A spraying drone's tank hangs between two brackets, one on each side. One design should serve both, turned half round.

Datum for the right side, seen from the front: aircraft centre line, y to the rear, z from the frame's underside.

- Frame: M4 screws from below at x = 108.2, y = ±75.7, z = 0. A driver must reach them.
- Four hanging rods, two a side, end at z = -116, with M4 threads at x = 87, y = ±76.
- Tank: side wall at x = 81, with a 7 mm round at its foot. Its level shoulder, from x = 74 inward, rests at z = -116; the funnel below starts at x = 61.
- Upright grooves in the tank at y = ±94.3, with floors at x = 76, hold it lengthways through rubber profiles for 1.5 mm edges.
- Also carries an antenna stud of 6.35 mm, facing outward at y = -70, z = -104, and a light facing forward at x = 101, z = -52.
- A radio, 32 x 60 x 16 mm, must fit beside the tank.
- On the left side the pump's 5 mm lead leaves downward, in a split grommet for a 16 mm hole, and the flow meter's 3 mm lead leaves forward.
- Load: 125 N a side in a 3 g landing.
- Passes through a belly opening 256 mm wide and 194 mm long.
- 300 a year.

The bracket must be a shelf, a wall and two end stops, which is a shallow box open toward the tank. I cut it by laser from 1.5 mm 5052-H32, which bends without cracking, and fold up four flaps with a 2 mm inner radius.

It is 190 mm long, and its wall stands at x = 126, so the pair clears the belly opening by 2 mm all round. That leaves 43 mm beside the tank for the radio.

The floor reaches in to x = 63, so 11 mm of it lies under the level part of the tank's shoulder. The rods hold it close to that edge: 125 N x 18.5 mm on a section modulus of 63 mm³, through the rods' holes, is 37 MPa. Two 16 mm holes in the floor let a driver reach the frame screws above; the front one on the left side then takes the pump lead's grommet.

The cheeks end at x = 79.5, where their edges enter the rubber profiles. Two 48 x 64 mm windows lighten the wall. A 76 x 22 mm window in one cheek, the front one on the left side, lets the flow meter's lead out. Holes of 6.6 and 8 mm take the antenna and the light's lead.

The model, in CadQuery:

```python
"""Tank bracket. Its origin is the middle of the wall's outer face, with z toward the tank. Heights in the sizes below count from the ground; the frame's underside is at BELLY_Z."""

import cadquery as cq
from math import sqrt

ARM_Z = 522
M4_CLEAR = 4.5
PLATE_BOTTOM = 49
BULKHEAD_RS = (130, 184)
BULKHEAD_SCREW_Y = 23
GROMMET_HOLE = 16
TANK_W = 162
TANK_SHOULDER = 357
GROOVE_DEPTH = 5
BUFFER_NOSE = 3.5
POD_X, POD_L, SHEET_T, BEND_R = 126, 190, 1.5, 2
POD_FLOOR_X, POD_FLANGE_X = 63, 98
ROD_AT = (87, 76)
LIGHT_AT = (101, 421)
ANTENNA_AT = (-70, 369)
BELLY_Z = ARM_Z - PLATE_BOTTOM
POD_SCREW = ((BULKHEAD_RS[0] + BULKHEAD_SCREW_Y) / sqrt(2), (BULKHEAD_RS[0] - BULKHEAD_SCREW_Y) / sqrt(2))
GROOVE_X = TANK_W / 2 - GROOVE_DEPTH
POD_H, POD_EDGE = BELLY_Z - TANK_SHOULDER + SHEET_T, SHEET_T + BEND_R
POD_Z = BELLY_Z - POD_H / 2


def folded(base, flaps):
    """A sheet on z = 0 with flaps bent up square. A flap: the middle of its edge with y outward, its width, its leg."""
    t, outer = SHEET_T, POD_EDGE
    c = sqrt(0.5)
    part = base
    for place, width, leg in flaps:
        bend = (
            cq.Workplane("YZ")
            .moveTo(0, 0)
            .threePointArc((outer * c, outer * (1 - c)), (outer, outer))
            .lineTo(BEND_R, outer)
            .threePointArc((BEND_R * c, outer - BEND_R * c), (0, t))
            .close()
            .extrude(width / 2, both=True)
        )
        upright = leg.rotate((0, 0, 0), (1, 0, 0), 90).translate((0, outer, outer))
        part = part.union(bend.union(upright).val().moved(place))
    return part


def window(size, place, r):
    """A cutter for a window with rounded corners."""
    return cq.Workplane().center(*place).rect(*size).extrude(SHEET_T).edges("|Z").fillet(r)


def leg_blank(width, height, r, holes=(), windows=()):
    """The flat of a flap beyond its bend."""
    leg = cq.Workplane().box(width, height, SHEET_T, centered=(True, False, False)).edges("|Z and >Y").fillet(r)
    for d, place in holes:
        leg = leg.cut(cq.Workplane().center(*place).circle(d / 2).extrude(SHEET_T))
    for size, place in windows:
        leg = leg.cut(window(size, place, 6))
    return leg


def pod_sheet():
    """The tank bracket: its outer wall, with floor, top flange and two cheeks. x runs forward on the right one, y up."""
    w, h, inner = POD_L - 2 * POD_EDGE, POD_H - 2 * POD_EDGE, POD_X - POD_EDGE
    wall = cq.Workplane().box(w, h, SHEET_T, centered=(True, True, False))
    for x in (-31, 31):
        wall = wall.cut(window((48, 64), (x, 0), 10))
    wall = wall.cut(cq.Workplane().center(-ANTENNA_AT[0], ANTENNA_AT[1] - POD_Z).circle(3.3).extrude(SHEET_T))
    screws = [(s * POD_SCREW[1], inner - POD_SCREW[0]) for s in (-1, 1)]
    cheek = inner - GROOVE_X - BUFFER_NOSE
    rods = [(M4_CLEAR, (s * ROD_AT[1], inner - ROD_AT[0])) for s in (-1, 1)]

    def edge(x, y, angle):
        return cq.Location((x, y, 0), (0, 0, 1), angle)

    return wall, [
        (edge(w / 2, 0, -90), h - 6, leg_blank(h - 6, cheek, 6, [(8, (POD_Z - LIGHT_AT[1], inner - LIGHT_AT[0]))])),
        (edge(-w / 2, 0, 90), h - 6, leg_blank(h - 6, cheek, 6, windows=[((76, 22), (0, 20))])),
        (edge(0, h / 2, 0), w - 6, leg_blank(w - 6, inner - POD_FLANGE_X, 6, [(M4_CLEAR, p) for p in screws])),
        (edge(0, -h / 2, 180), w - 6, leg_blank(w - 6, inner - POD_FLOOR_X, 22, [*rods, *((GROMMET_HOLE, p) for p in screws)])),
    ]


result = folded(*pod_sheet())
```
